Ten M8 bolts in each unit clamp U-shaped copper jaws to their bars from behind. Something inside each jaw has to take the thread and must not turn, because no spanner gets in there. That makes 30,000 a year.

Two jaws have to share the part. One is 22 mm wide inside, with 3 mm inside radii at the base; the other is 23 mm with 2.5 mm radii. Both are at least 32 mm high and open at top and bottom. The bolt sits in the middle of the base. In the narrower jaw a fuse blade comes to within 15 mm of the base's inner face, and the bolt's end may project 4 mm past your part.

Clamping pressure should spread over the soft copper. Dry indoor air.

An ordinary hexagon nut, 13 mm across flats, would spin in a 22 mm jaw. A rectangle does not, if its diagonal exceeds the width. At 16 × 26 mm the diagonal is 30.5 mm, so the jaw's sides stop it after about 15 degrees.

The width follows from the narrower jaw: 22 less two 3 mm radii leaves 16 mm of flat base. A wider plate would ride on the bends and not clamp flat.

This one does the same as soon as it turns. Stopped by the sides at 15 degrees, two of its corners are 11 mm from the middle, where the bend stands 3 mm above the base. The sides keep it from spinning, but not flat. So a fork, slid in from the jaw's open top, holds the plate straight while the bolt is tightened, and is then drawn out. Its tines lie more than 3 mm above the base, clear of the bends, and are 2.8 mm thick for the 3 mm gaps in the narrower jaw and 3.3 mm for the 3.5 mm gaps in the other. That leaves a corner 0.2 mm to move outwards. In the narrower jaw the bend has risen less than 0.01 mm there, and in the other the corner is still on the flat, so the plate clamps flat in both.

The thickness is 8 mm, one bolt diameter of thread. With 4 mm of bolt beyond it, 3 mm remains to the fuse blade.

All this is a stock section, 16 × 8 mm bright flat bar in S355. It is sawn to 26 mm, drilled and tapped M8 in the middle, then tumbled and zinc-plated. No shape needs a tool of its own.

CAD program (build123d, mm):

```python
"""Nut plate. A fork holds it straight in its jaw while the bolt is tightened."""

from contextlib import contextmanager
from build123d import *

NUT_PLATE, JAW_BOLT = (16, 26, 8), 8
PLANES = {"X": Plane.YZ, "Y": Plane.XZ, "Z": Plane.XY}
OUT = Mode.SUBTRACT


@contextmanager
def pad(axis, start, end, lean=0, mode=Mode.ADD, within=None, root=0, nose=0):
    """Extrudes the sketch of its block along an axis; with lean (draft) it narrows from start to end.
    root is the radius in which it meets the piece, nose the radius round its end."""
    way = getattr(Axis, axis).direction
    with BuildSketch(Plane(way * start, PLANES[axis].x_dir, PLANES[axis].z_dir), mode=Mode.PRIVATE) as drawn:
        yield
    bodies = [Solid.extrude(face, way * (end - start)) for face in drawn.sketch.faces()]
    if lean:
        neutral = Plane(way * start, z_dir=way * (end - start))
        bodies = [b.draft([f for f in b.faces() if abs(f.normal_at().dot(way)) < 0.5], neutral, lean) for b in bodies]
    if nose:
        bodies = [b.fillet(nose, b.faces().sort_by(Axis((0, 0, 0), way * (end - start)))[-1].edges()) for b in bodies]
    add([b & within for b in bodies] if within else bodies, mode=mode)
    if root:
        round_root(root)


def round_root(radius):
    """Fillets the inside corners that the last feature made."""
    new, normals = set(edges(Select.LAST)), {}
    for face in faces():
        for edge in (e for e in face.edges() if e in new):
            normals.setdefault(edge, []).append(face.normal_at(edge @ 0.5))
    fillet([edge for edge, sides in normals.items() if sides[0].cross(sides[-1]).dot(edge % 0.5) < -0.5], radius)


width, length, thickness = NUT_PLATE
with BuildPart() as plate:
    with pad("Z", 0, thickness):
        Rectangle(width, length)
        Circle(JAW_BOLT / 2, mode=OUT)

result = plate.part
```
